The legs of a wheeled robot move in and out on guide tubes. This part holds the upper tube fast in its leg.

Along the tube, from the leg's inner face (0) outward:
- The leg is a welded steel box with a 3 mm wall at 0 and a 5 mm wall whose outside is at 124. Holes can be cut to suit.
- The tube is ground to 89.8. Its collar, 98 across, must seat at 122.
- At the narrowest track, a steel ring on the frame, 100 inside and 110 outside, stands at -4. The leg has to stop against it, with 4 kN normally and 6 kN at most.
- Bending from the tube at the leg's inner face: 1.9 kN m.
- A second tube runs parallel in the same leg, and both must stay in line after welding.
- 160 a year, in mud and rain.

Two thin walls can hold a bent tube only if something joins them. A sleeve through both turns 1.9 kN m into a pair of forces 120 apart, about 16 kN on each wall, and gives the tube a long seat.

It is turned from S355 tube, which welds well to the leg: 126 long, bore 88, outside 100. A plain end of 100 would have no face to meet the frame's ring, so the inner end has a flange, 112 across and 4 thick. It lies on the leg's inner wall and meets the whole ring; 6 kN over that area is under 4 N/mm².

The outer end stops 2 short of the leg's face, where the collar seats. Its 2.5 chamfer holds the weld, which is dressed flush so that the collar lies flat. Welding pulls the bore, so it is finished on the mill in the welded leg, together with the other tube's sleeve. A bore turned to the finished 90 would leave the mill nothing to cut, so it is turned to 88, and the mill takes 1 a side. The bore's two chamfers are turned at 2, so that 1 of each is left at 90. The designer of the other sleeve is asked to leave the same 1 a side in its bore.

CAD program (build123d, mm):

```python
"""Top sleeve."""

from functools import cache
from build123d import *

LEG_X = 576
LEG_W = 124
TOP_GUIDE = (90, 80)
BOSS_WALL = 5
BUSH_WALL = 5
SLEEVE_L = 126
SLEEVE_WALL = 5
BORE_STOCK = 1  # a side, for the mill to cut in the welded leg
FRAME_X = 448


def half_section(*corners):
    """What is revolved about z: corners are (diameter, z) or (diameter, z, chamfer)."""
    with BuildSketch(Plane.XZ) as section:
        Polygon(*[(c[0] / 2, c[1]) for c in corners], align=None)
        for d, z, size in (c for c in corners if len(c) == 3):
            chamfer(section.vertices().sort_by_distance((d / 2, z, 0))[0], size)
    return section.sketch


def bush_d(guide):
    return guide[0] + 2 * BUSH_WALL


def boss_d(guide):
    return bush_d(guide) + 2 * BOSS_WALL


def sleeve_d(guide):
    return guide[0] + 2 * SLEEVE_WALL


def sleeve(guide):
    """z = 0 is the flange's free face, 4 inward of the leg's inner face, and z runs outward. The flange lies on the leg's inner wall, and meets the frame's ring at the narrowest track. The weld at the other end lies in the chamfer, and is dressed flush. The bore is drawn as turned, before the mill finishes it."""
    bore, d, rim, t = guide[0] - 2 * BORE_STOCK, sleeve_d(guide), boss_d(guide) + 2, LEG_X - LEG_W - FRAME_X
    with BuildPart() as part:
        revolve(half_section((bore, 0, 1 + BORE_STOCK), (rim, 0, 0.5), (rim, t, 0.5), (d, t), (d, SLEEVE_L, SLEEVE_WALL / 2), (bore, SLEEVE_L, 1 + BORE_STOCK)), Axis.Z)
    return part.part


@cache
def make_top_sleeve():
    return sleeve(TOP_GUIDE)


result = make_top_sleeve()
```
